- Job: close the underside of a drone's hollow arm, keep its wires in and stiffen it. It is never opened again.
- The arm is a PA6-GF30 channel with 1.3 mm walls and a flat rim. Distances run from its hinge axis. Toward the root the walls thicken inward, from 1.3 mm at 30 to about 3 mm at 18 and nearer.
- Half width outside: 5 mm at 9, 5.6 at 30, 5.4 at 108, 7.1 at 125, 9.6 at 132.
- A round hinge barrel, 14 mm across, stands at 0 and begins the channel. A round motor cup, 27.4 mm across, stands at 145.5 and ends it.
- Wires leave through a notch in one wall, from 7 to 13 mm, and fill the channel from there to about 30.
- The same piece must fit left and right arms.
- Rotor lift of 7.2 N at 145.5 mm bends the arm.
- Temperature -10 to 40 °C; 40,000 pieces a year.

A permanent joint that also carries shear suggests welding, so the cover is moulded in the arm's own PA6-GF30 and welded ultrasonically.

The plate is 1.3 mm thick, like the walls, and lies 0.1 mm inside the arm's outline. It runs from 7.4 mm to the cup, where it is cut round with a small gap.

Two ribs, 1 mm thick, stand on it from 31 to 127.5 mm. Each bites 0.2 mm into the channel's wall over a height of 0.7 mm. That overlap melts and forms a shear joint, which suits a semi-crystalline nylon better than a butt weld. Another 0.5 mm of tapered height leads the ribs in.

Near the root the wires leave no room for ribs. There, two sharp ridges 0.3 mm high carry the seam on, from 14 to 30 mm. The cover is symmetrical about its length, so one mould serves both sides.

The part in CadQuery (millimetres):

```python
"""Front arm cover."""

import math
import cadquery as cq

WALL = 1.3
DIRECTOR_W, DIRECTOR_H = 0.5, 0.3  # energy directors of the ultrasonic welds, as moulded
FRONT = dict(length=145.5, cover=7.4,
             rows=((3, 5, 78.3), (9, 5, 78.4), (13.5, 5.2, 82.3), (21, 5.6, 89), (30, 5.6, 89.8), (70, 5.5, 90.4), (108, 5.4, 91), (117, 5.7, 89.8), (125, 7.1, 86), (132, 9.6, 82.6), (139, 11.6, 80.4)))
COVER_T = 1.3
SHEAR_BITE, SHEAR_H, SHEAR_LEAD_IN, SHEAR_RIB_T, SHEAR_SPAN = 0.2, 0.7, 0.5, 1, (31, 18)  # the covers' shear joints; span: from the hinge and from the motor
CUP_D = 27.2
LEAD_NOTCH = (7, 13, 3)  # from, to and height of the leads' way out of an arm's root


def director(start, end, way):
    """An energy director: a sharp ridge from start to end that points along way. It melts in the weld, and is drawn into the piece that it meets."""
    run = cq.Vector(end) - cq.Vector(start)
    return (
        cq.Workplane(cq.Plane(origin=start, xDir=way, normal=run))
        .polyline([(0, -DIRECTOR_W / 2), (DIRECTOR_H, 0), (0, DIRECTOR_W / 2)])
        .close()
        .extrude(run.Length)
    )


def curve(rows):
    """A function that gives the row at any station, on curves that never overshoot the given rows."""
    stations = [r[0] for r in rows]
    rates = [[(v - u) / (b[0] - a[0]) for u, v in zip(a, b)] for a, b in zip(rows, rows[1:])]
    slopes = [rates[0], *([2 * p * q / (p + q) if p * q > 0 else 0 for p, q in zip(a, b)] for a, b in zip(rates, rates[1:])), rates[-1]]

    def row(s):
        s = min(max(s, stations[0]), stations[-1])
        k = min(sum(station <= s for station in stations), len(rows) - 1) - 1
        h = stations[k + 1] - stations[k]
        t = (s - stations[k]) / h
        return [(1 + 2 * t) * (1 - t) ** 2 * a + t * (1 - t) ** 2 * h * p + t * t * (3 - 2 * t) * b + t * t * (t - 1) * h * q
                for a, b, p, q in zip(rows[k], rows[k + 1], slopes[k], slopes[k + 1])]
    return row


def arm_plan(inset, near, far):
    """The arm's outline between two stations, seen from below and moved in by inset."""
    row = curve(FRONT["rows"])
    half = lambda s: row(s)[1] - inset * math.hypot(1, row(s + 0.5)[1] - row(s - 0.5)[1])
    stations = [near + (far - near) * k / 24 for k in range(25)]
    left, right = [
        cq.Edge.makeSpline([cq.Vector(s, way * half(s), 0) for s in stations], parameters=stations)
        for way in (1, -1)
    ]
    return cq.Wire.assembleEdges([
        left,
        cq.Edge.makeLine(left.endPoint(), right.endPoint()),
        right,
        cq.Edge.makeLine(right.startPoint(), left.startPoint()),
    ])


length, inset = FRONT["length"], WALL - SHEAR_BITE
near, far, top = SHEAR_SPAN[0], length - SHEAR_SPAN[1], SHEAR_H + SHEAR_LEAD_IN

sections = [
    arm_plan(i, near, far).moved(cq.Location((0, 0, z)))
    for z, i in ((0, inset), (SHEAR_H, inset), (top, WALL + 0.15))
]
core = (
    cq.Workplane("XY")
    .add(arm_plan(inset + SHEAR_RIB_T, near - 1, far + 1))
    .toPending()
    .extrude(top + 1, both=True)
)
ribs = cq.Workplane(obj=cq.Solid.makeLoft(sections, True)).cut(core)

plate = (
    cq.Workplane("XY")
    .add(arm_plan(0.1, FRONT["cover"], length - 9))
    .toPending()
    .extrude(-COVER_T)
)
cover = plate.union(ribs)

for s in (1, -1):
    cover = cover.union(
        director((max(FRONT["cover"], LEAD_NOTCH[1]) + 1, s * 4, 0), (near - 1, s * 4.9, 0), (0, 0, 1))
    )

cup = cq.Workplane("XY", origin=(length + 0.1, 0, -3)).circle((CUP_D + 0.9) / 2).extrude(6)

result = cover.cut(cup)
```
